Half of the cover for the tip of a robot thumb, on the −y side; the other half meets it at y = 0. Ten a year, with no moulds.

- Datum: the end joint's axis; x to the tip, z to the thumb's back, in mm.
- It covers an aluminium link 9.2 thick. In side view the link reaches from z = −2.3 to 5.4 at x = 21, down to z = −4.4 at x = 34, and ends at x = 39.8.
- The link has M1.6 threads at (8.5, 0), (28.5, 1.8) and (28.5, −1.7). The screws are 3 long, with heads 2.5 across.
- Behind it, the fork of the first link ends in a radius of 3.2 round the joint. A coupling bar leaves toward the rear on the pad side.
- The pad presses on objects with up to 45 N.
- Keep within 45 of the joint and 7 of the mid-plane.

Resin printing gives a smooth skin and small screw seats without a mould. Printed length scatters more than milled length, though, and three round holes might not meet three threads. The rear hole is therefore a slot, 1.8 × 2.2 mm, drawn out along the thumb.

The inside follows the link's outline with 0.15 mm of play. That leaves walls of 0.8 to 2 mm over back, pad and tip, and the link behind them takes the 45 N. The bevels cut into the edges of these walls, though. Along the pad at least 0.65 mm remains, but along the back a bevel of 2 mm would leave only 0.3 to 0.4 mm from the rear end to x = 22, which is too thin for the edge that carries the back wall. The back bevel is therefore 1.3 mm, which leaves 0.8 mm there. The designer of the other half, which mirrors this one, is asked for the same 1.3 mm. The side wall is 1.5 mm thick and stands 0.1 mm off the link. Low pads round the screws touch it, so the screws clamp on defined spots. Under each head 0.9 mm of resin remains, and 2.1 mm of screw reaches into the link.

The shell starts at x = 4.2, 1 mm clear of the fork's end. Its rear corner is cut back on the pad side, where the bar comes out. Bevelled edges run along the outside to the narrowed tip at x = 42.

The part in FreeCAD (millimetres):

```python
"""Thumb shell right."""

import math
import FreeCAD as App
import Part
from FreeCAD import Vector

CLEAR = {1.6: 1.8, 2: 2.2, 2.5: 2.7, 3: 3.4}
SHELL_SCREW = 1.6
SHELL_HEAD = 2.5
SHELL_POCKET_D = 2.8
SHELL_SLOT = 0.4  # the thumb shells' rear screw lies in a slot, which takes up the print's scatter in length
LUG_R = 2
BACK_CHAMFER, PAD_CHAMFER = 1.3, 1.4  # a back bevel of 2 would leave only 0.3 of resin at the room's edge
THUMB_CRANK = 5.2
THUMB_CRANK_ANGLE = 40
THUMB_RAIL = 3.2
THUMB_TONGUE = 4.6
THUMB_TIP_ROWS = ((4.2, 4.8, -6.6, 6.2), (21, 6.6, -3.6, 6.2), (34, 3.9, -5.6, 6.2), (39.5, 2, -5.2, 5.9), (42, -0.4, -3.2, 5))  # x, back, pad, half width
THUMB_TIP_SCREWS = ((8.5, 0), (28.5, 1.8), (28.5, -1.7))
THUMB_SEAT = 5.5


def polar(radius, angle, at=(0, 0)):
    return at[0] + radius * math.cos(math.radians(angle)), at[1] + radius * math.sin(math.radians(angle))


THUMB_CRANK_PIN = polar(THUMB_CRANK, -THUMB_CRANK_ANGLE)


def at_xz(point):
    return Vector(point[0], 0, point[1])


def belt(*wheels):
    """The outline that runs anticlockwise round circles (x, z, r): r > 0 a lobe, r < 0 a hollow, 0 a corner."""
    ways = []
    for (x0, z0, r0), (x1, z1, r1) in zip(wheels, wheels[1:] + wheels[:1]):
        ways.append(math.degrees(math.atan2(z1 - z0, x1 - x0) - math.acos((r0 - r1) / math.hypot(x1 - x0, z1 - z0))))
    edges = []
    for k, (x, z, r) in enumerate(wheels):
        come, go, after = ways[k - 1], ways[k], wheels[(k + 1) % len(wheels)]
        if r:
            turn = (go - come) % 360 if r > 0 else -((come - go) % 360)
            arc = [at_xz(polar(r, angle, (x, z))) for angle in (come, come + turn / 2, go)]
            edges.append(Part.Arc(*arc).toShape())
        edges.append(Part.LineSegment(at_xz(polar(r, go, (x, z))), at_xz(polar(after[2], go, after[:2]))).toShape())
    return Part.Wire(edges)


def corners(*points):
    """A closed polygon through points (x, z)."""
    return Part.makePolygon([at_xz(p) for p in points + points[:1]])


def extruded(outline, y0, y1):
    """An outline in the XZ plane, made solid from y0 to y1."""
    return Part.Face(outline).translated(Vector(0, y0, 0)).extrude(Vector(0, y1 - y0, 0))


def shell_section(x, back, pad, half):
    """A finger's cross-section: a rectangle with its four edges bevelled."""
    a, b = min(BACK_CHAMFER, (back - pad) / 3), min(PAD_CHAMFER, (back - pad) / 4)
    points = [(-half + b, pad), (half - b, pad), (half, pad + b), (half, back - a), (half - a, back), (-half + a, back), (-half, back - a), (-half, pad + b)]
    return Part.makePolygon([Vector(x, y, z) for y, z in points + points[:1]])


def shell_screw_hole(x, z, seat_y, side):
    """Clearance hole and head pocket, for a screw whose head bears at that height."""
    way = Vector(0, side, 0)
    hole = Part.makeCylinder(CLEAR[SHELL_SCREW] / 2, 10, Vector(x, 0, z), way)
    pocket = Part.makeCylinder(SHELL_POCKET_D / 2, 10 - seat_y, Vector(x, side * seat_y, z), way)
    return hole.fuse(pocket)


def shell_screw_slot(x, z, seat_y, side):
    """The same hole and pocket, drawn out along X."""
    hole, pocket = [
        extruded(belt((x - SHELL_SLOT / 2, z, d / 2), (x + SHELL_SLOT / 2, z, d / 2)), side * y, side * 10)
        for d, y in ((CLEAR[SHELL_SCREW], 0), (SHELL_POCKET_D, seat_y))
    ]
    return hole.fuse(pocket)


def half_shell(rows, outline, rear, link_half, room, screws, seat_y, side, slotted=()):
    """One half of a fingertip, on the +Y or -Y side of its link."""
    shell = Part.makeLoft([shell_section(*row) for row in rows], True, True)
    shell = shell.cut(extruded(outline, -room, room))
    shell = shell.cut(extruded(rear, -10, 10))
    shell = shell.common(Part.makeBox(50, 10, 20, Vector(0, min(0, side * 10), -10)))
    pads = [
        Part.makeCylinder((SHELL_HEAD + 1.9) / 2, room + 0.1 - link_half, Vector(x, side * link_half, z), Vector(0, side, 0))
        for x, z in screws
    ]
    shell = shell.multiFuse(pads).removeSplitter()
    for x, z in screws:
        if (x, z) in slotted:
            shell = shell.cut(shell_screw_slot(x, z, seat_y, side))
        else:
            shell = shell.cut(shell_screw_hole(x, z, seat_y, side))
    return shell.removeSplitter()


def thumb_tip_outline(more=0):
    return belt((0, 0, THUMB_RAIL - 0.1 + more), (*THUMB_CRANK_PIN, LUG_R + more), (7, -3.1, LUG_R + more), (21, -12.3, -10 + more), (34, -1.7, 2.7 + more), (37.5, -1.6, 2.3 + more), (21, 1.4, 4 + more))


side = -1

result = half_shell(THUMB_TIP_ROWS, thumb_tip_outline(0.15), corners((0, -9), (6.5, -9), (4.5, -3), (0, -3)), THUMB_TONGUE, THUMB_TONGUE + 0.1, THUMB_TIP_SCREWS, THUMB_SEAT, side,
                    slotted=THUMB_TIP_SCREWS[:1])
Part.show(result)
```
